Please design the seal between a motor's power receptacle and the aluminium box it is screwed to.

Measured from the common centre: the receptacle's flange is 44.5 square, and its round body, 33.4 across, passes down into the box. The box is 44 square outside, with an opening 37 wide between walls only 3.5 thick. A boss fills each corner of the opening, from 14 off both centre lines outward; it is level with the top of the walls and has the screw's hole in it. Four M3 screws at 34.9 × 34.9 spacing clamp the flange to the box through the seal. The joint is designed for 0.8 mm between the faces when tight.

It has to keep out dust and water jets (IP65) and stand oil mist. 4,000 a year.

Two flat faces and four screws call for a flat gasket. Nitrile sheet stands the oil, and a steel-rule die cuts the whole outline in one stroke, without a mould.

The sheet is 1 mm thick. Clamped to 0.8 it is squeezed by a fifth, which takes up the unevenness of the two faces. The outline is 44.2 square, so it covers the full 3.5 mm of the box's wall. The middle hole is 34.4, which clears the receptacle's body by 0.5 all round. The screw holes are 3.1: close enough on M3 for the screws to hold the gasket in place during fitting, with about 3 mm of rubber left outside them.

The part in OpenSCAD (millimetres):

```openscad
// Power gasket.

$fn = 96;
eps = 0.01;

gasket_t = 1;
power_gasket = 44.2;
power_holes = 34.9;
power_back = 33.4;

module gasket_outline(gasket, holes, back) {
    difference() {
        offset(r = 3) square(gasket - 2 * 3, center = true);
        circle(d = back + 2 * 0.5);
        for (x = [-1, 1], y = [-1, 1])
            translate([x * holes / 2, y * holes / 2]) circle(r = 1.55);
    }
}

linear_extrude(height = gasket_t)
    gasket_outline(power_gasket, power_holes, power_back);
```
